- Purpose: hides and keeps dirt out of twenty sunk screw heads on the flange of a robot's shoulder reducer.
- Datum: the reducer's axis and the flange's outer face. The flange is 640 mm across. A neck of 570 diameter stands up from it.
- The screw pockets are 27 mm wide, on a 604 circle, every 18° from 9°. The heads lie below the face.
- For fixing there are four M4 threads, 10 deep, on a 606 circle at 0, 90, 180 and 270°.
- The neck and flange do not turn. The moving link is about 100 mm away. It is bolted to the reducer's output, inside the neck, and so closes the way off the neck's end.
- No load but cleaning; dry hall; must come off for checking the screws.
- 5 a year.

The pockets reach from 577 to 631 mm diameter, so a flat ring between neck and rim covers them all. I cut it by laser from 2 mm S235, in two halves: stiff enough to lie flat with two screws in each, and with no tooling.

The outside is 640 mm, flush with the flange. The inside is 572, which leaves 1 mm all round the neck, so the halves go on without scraping the paint.

The four holes are 4.8 mm for M4 screws. That is a coarse fit, chosen because the threads are spread over a 606 mm circle and the ring must go on at the first try. It is painted to match the reducer.

A ring closed round the neck couldn't come off for checking the screws: once the link is bolted on, it could only slide about 98 mm toward the link. So the cover is two halves, parted by 1 mm slits straight across at 36° and 216°. Both slits fall midway between pockets, and each half has two of the four screws. Its longest free end reaches 54° past a screw, where only a cleaning cloth touches it.

The halves are alike, so the program draws one, and ten are cut a year. To take a half off, undo its two screws, bring it about 50 mm toward the link, past the gauge bracket and the ribs that stand beside the flange, and then pull it out sideways.

The model, in build123d:

```python
"""Ring cover: one of its two like halves."""

import math
from collections import namedtuple
from build123d import *

X = Vector(1, 0, 0)
Z = Vector(0, 0, 1)
CUT = Mode.SUBTRACT
PITCH = {3: 0.5, 4: 0.7, 5: 0.8, 6: 1, 8: 1.25, 10: 1.5, 12: 1.75, 16: 2, 20: 2.5, 24: 3}
CLEAR = {3: 3.4, 4: 4.5, 5: 5.5, 6: 6.6, 8: 9, 10: 11, 12: 13.5, 16: 17.5, 20: 22, 24: 25}
RIVET_NUT = {4: (6, 8), 6: (9, 11)}  # hole, and length when set
PLAY = 0.1  # on the diameter of a pilot


def polar(r, angle):
    return (r * math.cos(math.radians(angle)), r * math.sin(math.radians(angle)))


def circle_of(d, count, start=0):
    return [polar(d / 2, start + 360 * k / count) for k in range(count)]


def revolved(points, plane=Plane.XY):
    """A closed profile of (radius, height), turned about the plane's normal."""
    with BuildPart(mode=Mode.PRIVATE) as piece:
        with BuildSketch(Plane.XZ):
            with BuildLine():
                Polyline(*points, close=True)
            make_face()
        revolve(axis=Axis.Z)
    return piece.part.moved(plane.location)


def outline(points):
    """A polygon of (x, y) or (x, y, corner radius)."""
    with BuildSketch(mode=Mode.PRIVATE) as sketch:
        with BuildLine():
            Polyline(*[p[:2] for p in points], close=True)
        make_face()
        for x, y, r in (p for p in points if len(p) > 2):
            fillet(sketch.vertices().sort_by_distance((x, y, 0))[0], r)
    shape = sketch.sketch.face()
    return shape if shape.normal_at().Z > 0 else -shape


class Holes(namedtuple("Holes", "name plane spots d depth kind fine", defaults=["drill", 0])):
    """Holes from plane into the metal: "drill", "ream", "tap" (depth of thread, and its pitch if fine) or "sink" (flat floor)."""

    def pitch(self):
        return self.fine or PITCH[self.d]

    def drill(self):
        """Diameter and depth of the drill."""
        if self.kind == "tap":
            return round(self.d - self.pitch() + 0.01, 1), self.depth + 3 * self.pitch()
        return (round(self.d - 0.2, 1) if self.d < 13 else self.d - 0.5, self.depth) if self.kind == "ream" else (self.d, self.depth)

    def solids(self):
        d, deep = self.drill()
        point = 0 if self.kind == "sink" else d / 2 / math.tan(math.radians(59))
        pilot = [(d / 2, z) for z in sorted({-self.depth, -deep}, reverse=True)] if d < self.d else []
        tool = revolved([(0, 0), (self.d / 2, 0), (self.d / 2, -self.depth), *pilot, (0, -deep - point)])
        return [tool.moved(place) for place in self.places()]

    def places(self, lift=0):
        return [self.plane.location * Pos(*spot, lift) for spot in self.spots]

    def tapped(self, d, grip, depth):
        """The threads under these clearance holes, in the piece that lies grip further in."""
        return Holes(self.name, self.plane.offset(-grip), self.spots, d, depth, "tap")

    def for_nuts(self, d, grip, wall):
        """The holes for rivet nuts under these clearance holes, in the thin wall that lies grip further in."""
        return Holes(self.name, self.plane.offset(-grip), self.spots, RIVET_NUT[d][0], wall + 1)

    def seen_from(self, place):
        """The same holes in the coordinates of a piece that holds this one at place."""
        return self._replace(plane=Plane(place * self.plane.location))


class Sheet(namedtuple("Sheet", "shape t holes bends", defaults=[(), ()])):
    """Sheet metal in the flat: outline, thickness, cut-outs ((x, y, d) or outlines), and bends (from, to, angle, radius), the outermost first, each with its flange on the left."""

    def flat(self):
        with BuildSketch(mode=Mode.PRIVATE) as sketch:
            add(self.shape)
            for hole in self.holes:
                add(hole if isinstance(hole, Face) else Face(Wire.make_circle(hole[2] / 2, Plane((*hole[:2], 0)))), mode=CUT)
        return sketch.sketch.face()

    def solid(self):
        rest, folded, far = self.flat(), [], 5000
        for start, end, angle, radius in self.bends:
            start, along = Vector(start), (Vector(end) - Vector(start)).normalized()
            across, half = Z.cross(along), bend_allowance(angle, radius, self.t) / 2
            line = Plane(start, x_dir=along, z_dir=Z).location
            zone, flange, rest = (rest & outline([(-far, a), (far, a), (far, b), (-far, b)]).moved(line) for a, b in ((-half, half), (half, far), (-far, -half)))
            axis = Axis(start - across * half + Z * (self.t + radius if angle > 0 else -radius), along if angle > 0 else -along)
            fold = lambda solid: solid.translate(across * (-2 * half)).rotate(axis, abs(angle))
            folded = [(at, fold(solid) if (at - start).dot(across) > half and abs(way.dot(along)) > 0.9 else solid, way) for at, solid, way in folded]
            folded += [(start, fold(Solid.extrude(f, Z * self.t)), along) for f in flange.faces()]
            for f in zone.faces():
                span = [(Vector(v) - start).dot(along) for v in f.vertices()]
                a, b = (start - across * half + along * s for s in (min(span), max(span)))
                folded.append((start, Solid.revolve(Face(Wire.make_polygon([a, b, b + Z * self.t, a + Z * self.t])), abs(angle), axis), along))
            rest = rest.faces()[0]
        with BuildPart(mode=Mode.PRIVATE) as piece:
            extrude(rest, self.t, dir=Z)
            if folded:
                add([solid for _, solid, _ in folded])
        return piece.part


def k_factor(radius, t):
    return 0.38 if radius <= t else 0.43 if radius <= 3 * t else 0.5


def bend_allowance(angle, radius, t):
    return math.radians(abs(angle)) * (radius + k_factor(radius, t) * t)


Reducer = namedtuple("Reducer", "case output_d face section bore pilot case_holes output_holes discs lobes sealed bearing_w", defaults=[2, 39, True, 0])
HUB_GROUPS = (10, 155, 298)  # the three screw groups of the large output flange
HUB_SPOTS = [polar(r, group + a) for group in HUB_GROUPS for r, angles in ((210, (-16.5, -5.5, 5.5, 16.5)), (177, (-12, 0, 12))) for a in angles]
MAIN = Reducer([(560 - PLAY, -25, 0), (640, 0, 60), (570, 60, 145)], 480, 162, 22, 100, 300,
               Holes("case screws", Plane.XY.offset(43), circle_of(604, 20, 9), CLEAR[16], 44), Holes("output screws", Plane.XY.offset(162), HUB_SPOTS, 20, 38, "tap"), sealed=False)
SHOULDER = MAIN._replace(case=[(546, -46, -25), *MAIN.case], discs=3, lobes=57)
SHEET_T = 2
RING_COVER_D = (640, 572)
RING_COVER_SLIT = (1, 36)  # between the halves, so that they come off round the neck: width, and angle, midway between screw pockets
RING_COVER_SCREWS = Holes("cover screws", Plane.XY.offset(SHOULDER.case[-2][2] + SHEET_T), circle_of(606, 4), 4.8, SHEET_T + 1)  # ISO 273 coarse


def disc(d):
    return Face(Wire.make_circle(d / 2))


def laser_holes(holes):
    return [(*spot, holes.d) for spot in holes.spots]


def other_half(d, slit, angle):
    """What is cut away from a disc to leave the half on the left of a line at that angle, less its share of the slit."""
    return outline([(-d, -d), (d, -d), (d, slit / 2), (-d, slit / 2)]).rotate(Axis.Z, angle)


RING_COVER = Sheet(disc(RING_COVER_D[0]), SHEET_T, [(0, 0, RING_COVER_D[1]), *laser_holes(RING_COVER_SCREWS), other_half(RING_COVER_D[0], *RING_COVER_SLIT)])


def along(start, way, side=X):
    """A tube's place: from start along way, its own x toward side."""
    return Plane(start, x_dir=side, z_dir=way).location


result = RING_COVER.solid()
```
